At the rear end of a servo motor's stator, each of twelve teeth needs an insulating seat for its coil's head. Heights are from the stack's end, radii from the shaft's axis. The tooth is 4.2 mm wide; its coil lies between 17.03 and 24.27 mm radius, runs at about 120 °C and is fed from 310 V. On each side of the tooth a liner of 0.18 mm film reaches 2.5 mm past the stack's end, and needs its room between the coil and the seat's flank and cheeks. Two 0.8 mm pins, at 16.1 mm along the tooth's centre line and 2.1 mm to each side, take the wire's ends and pass into a ring-shaped board 50 mm across, whose underside is at 7.5 mm. The rotor is 15.5 mm in radius up to the stack's end, then 14.25 mm up to 3 mm height; a 28 mm bearing must pass through on assembly. Nothing may reach beyond 26.2 mm radius. We use 240,000 a year.

Glass-filled PBT, flame-retardant, insulates and stays stiff under the wire's pull. The piece is moulded with the die opening along the motor's axis, so it needs no slides.

A saddle 4.3 mm wide and 3 mm high covers the tooth's end, its top edges rounded by 0.5 mm for the wire. It is cored out from below to a 1 mm roof and 0.8 mm side walls, which avoids sink marks.

Two cheeks of 0.8 mm hold the turns. The inner one is 8 mm wide and 5.5 mm high, and leaves 0.6 mm to the next bobbin. The outer one is 12 mm wide and rises to 7.5 mm, where the board's rim rests on it.

The pins stand further in than the coil, so a terminal block reaches inward to 15.1 mm radius. Down at the stack's end that would leave no gap to the rotor, so the block starts 2.6 mm up, where it clears the 14.25 mm step by 0.85 mm. The pin holes are 2.2 mm deep in its 2.9 mm height.

The model, in CadQuery:

```python
"""Bobbin rear. It sits on the stack; its outer cheek carries the board."""

import math
import cadquery as cq

DRAFT = 1
LEAD_IN = 0.4
TEETH = 12
TOOTH_W = 4.2
SHOE_R = 16.8
YOKE_R = 24.5
FILM, FILM_R, FILM_PLAY = 0.18, 0.2, 0.05
LINER_END = 2.5
BOBBIN_WALL = 0.8
SADDLE_ROOF = 1
CHEEK_W = 12
BOBBIN_DRAFT = 0.5
COIL_GAP = 0.3
SADDLE_H = 3
TERMINAL_END = 5.5
BOBBIN_END = 7.5
TERMINAL_R, TERMINAL_W, TERMINAL_H = 15.1, 6.8, 2.9
PIN_D = 0.8
PIN_DEEP = 2.2
PIN_AT = (16.1, 2.1)


def lean(length, angle):
    return length * math.tan(math.radians(angle))


def rounded_rect(length, width, radius):
    return cq.Sketch().rect(length, width).vertices().fillet(radius)


def drafted_block(length, width, radius, height, draft):
    inset = lean(height, draft)
    bottom = rounded_rect(length, width, radius)
    top = rounded_rect(length - 2 * inset, width - 2 * inset, radius - inset)
    return (
        cq.Workplane("XY")
        .placeSketch(bottom, top.moved(cq.Location(cq.Vector(0, 0, height))))
        .loft(ruled=True)
    )


def slot_half(radius):
    """Half the width that one wound tooth may take at that distance from the axis."""
    return lean(radius, 180 / TEETH) - COIL_GAP


COIL_IN, COIL_OUT = SHOE_R + FILM_PLAY + FILM, YOKE_R - FILM_PLAY - FILM
SADDLE_W, SADDLE_R = TOOTH_W + 2 * FILM_PLAY, SADDLE_H - LINER_END
PINS = [(PIN_AT[0], side * PIN_AT[1]) for side in (-1, 1)]


def saddle_core(foot):
    return (
        cq.Workplane("XY", origin=((COIL_IN + COIL_OUT) / 2, 0, foot))
        .placeSketch(rounded_rect(COIL_OUT - COIL_IN - BOBBIN_WALL, SADDLE_W - 2 * BOBBIN_WALL, LEAD_IN))
        .extrude(SADDLE_H - foot - SADDLE_ROOF, taper=DRAFT)
    )


def bobbin_end(foot, outer, outer_width, outer_end):
    """A saddle for the coil's head between two cheeks; z runs from the end of the stack."""
    inner = COIL_IN - FILM - BOBBIN_WALL
    end = (
        cq.Workplane("XY", origin=(inner + FILM, 0, foot))
        .box(outer - inner, SADDLE_W, SADDLE_H - foot, centered=(False, True, False))
        .edges("|X and >Z")
        .fillet(SADDLE_R)
    )
    for x, width, top in ((inner, 2 * slot_half(inner), TERMINAL_END), (outer, outer_width, outer_end)):
        cheek = drafted_block(BOBBIN_WALL, width, FILM_R, top - foot, BOBBIN_DRAFT)
        end = end.union(cheek.translate((x + BOBBIN_WALL / 2, 0, foot)))
    return end.cut(saddle_core(foot))


# terminal block
terminal_block = (
    cq.Workplane("XY", origin=((TERMINAL_R + COIL_IN) / 2, 0, TERMINAL_END - TERMINAL_H))
    .placeSketch(rounded_rect(COIL_IN - TERMINAL_R, TERMINAL_W, LEAD_IN))
    .extrude(TERMINAL_H, taper=BOBBIN_DRAFT)
)

result = (
    bobbin_end(0, COIL_OUT + FILM, CHEEK_W, BOBBIN_END)
    .union(terminal_block)
    .copyWorkplane(cq.Workplane("XY", origin=(0, 0, TERMINAL_END)))
    .pushPoints(PINS)
    .hole(PIN_D, PIN_DEEP)
)
```
